Each side gate of a load bed is a folded 1.5 mm sheet with a plastic skin outside, and needs a stiffener near both ends, 800 a year. With the inside corner of sheet and bottom flange as datum, the bottom flange's upright lip stands 68 mm out, a lengthwise rail meets the stiffener at that depth with its top 148.5 mm up, and the top flange's underside is 277 mm up and only 43.5 mm deep, with the skin sloping in between; a stop bar 6 x 20 mm is attached to its face 26.5 to 32.5 mm out and 244.5 to 264.5 mm up. The bar runs 64 mm lengthwise from that face to the bed's corner post, and is also welded to a 6 mm lug that stands on the sheet 32.5 mm from the face. On a side slope the load pushes the lower gate with 0.5 kN, and people lean on it.

The rib ties sheet, rail and flanges into a box, so it should fill the gate's depth. I cut it from 3 mm S235 plate: thick enough to weld to 1.5 mm sheet from the side, and to carry the stop bar's inner end on its face, while the lug holds the bar near the post.

It is 67.5 mm deep at the foot, 0.5 mm short of the lip, and stays that deep to just above the rail. From there it tapers to 42.5 mm at the top flange and keeps clear of the sloping skin. Corners of 2 mm radius clear the bends of the folded sheet.

Two 40 mm holes and one 34 mm hole lighten it. They lie near the middle of the depth, where bending stress is low, and leave more than 12 mm along the welded edge. None comes near the stop bar. The laser cuts them in the same pass, and the flat rib fits at either end of either gate.

The part in build123d (millimetres):

```python
"""Gate rib, drawn in the vehicle's axes: x runs outward, z up, and the thickness from y = 0 to -3.
The inside corner of sheet and bottom flange lies at x = 433.5, z = 603.5."""

from build123d import *

CUT = Mode.SUBTRACT
SKIN_T = 3
FLOOR_Z, RIM_Z, BED_T = 598, 882, 1.5
SKIN_X = 478
SKIN_FACE = 508
SHEET_T = 3
GATE_X = 432
GATE_LOW = FLOOR_Z + 4
GATE_RAIL_Z = 752
TAPE = (2, 25)
GATE_LIP = SKIN_FACE - SKIN_T - TAPE[0]


def outline(points):
    """A closed sketch through the points; a third number rounds that corner."""
    with BuildSketch() as sketch:
        turn = sum(a[0] * b[1] - a[1] * b[0] for a, b in zip(points, [*points[1:], points[0]]))
        Polygon(*[p[:2] for p in (points if turn > 0 else points[::-1])], align=None)
        for p in points:
            if len(p) > 2 and p[2]:
                fillet(sketch.vertices().sort_by_distance((p[0], p[1], 0))[0], p[2])
    return sketch.sketch


def plate(plane, points, thickness, *holes):
    """A flat plate through the points; holes are pairs of a diameter and its places."""
    with BuildPart() as part:
        with BuildSketch(plane):
            add(outline(points))
            for diameter, places in holes:
                with Locations(*places):
                    Circle(diameter / 2, mode=CUT)
        extrude(amount=thickness)
    return part.part


x, low, top, out = GATE_X + BED_T, GATE_LOW + BED_T, RIM_Z - BED_T, GATE_LIP - 2

result = plate(Plane.XZ, [(x, low, 2), (out, low, 2), (out, GATE_RAIL_Z + 5, 10), (SKIN_X - 2, top), (x, top, 2)], SHEET_T,
             (40, [((x + out) / 2, z) for z in (650, 705)]), (34, [(x + 30, 790)]))
```
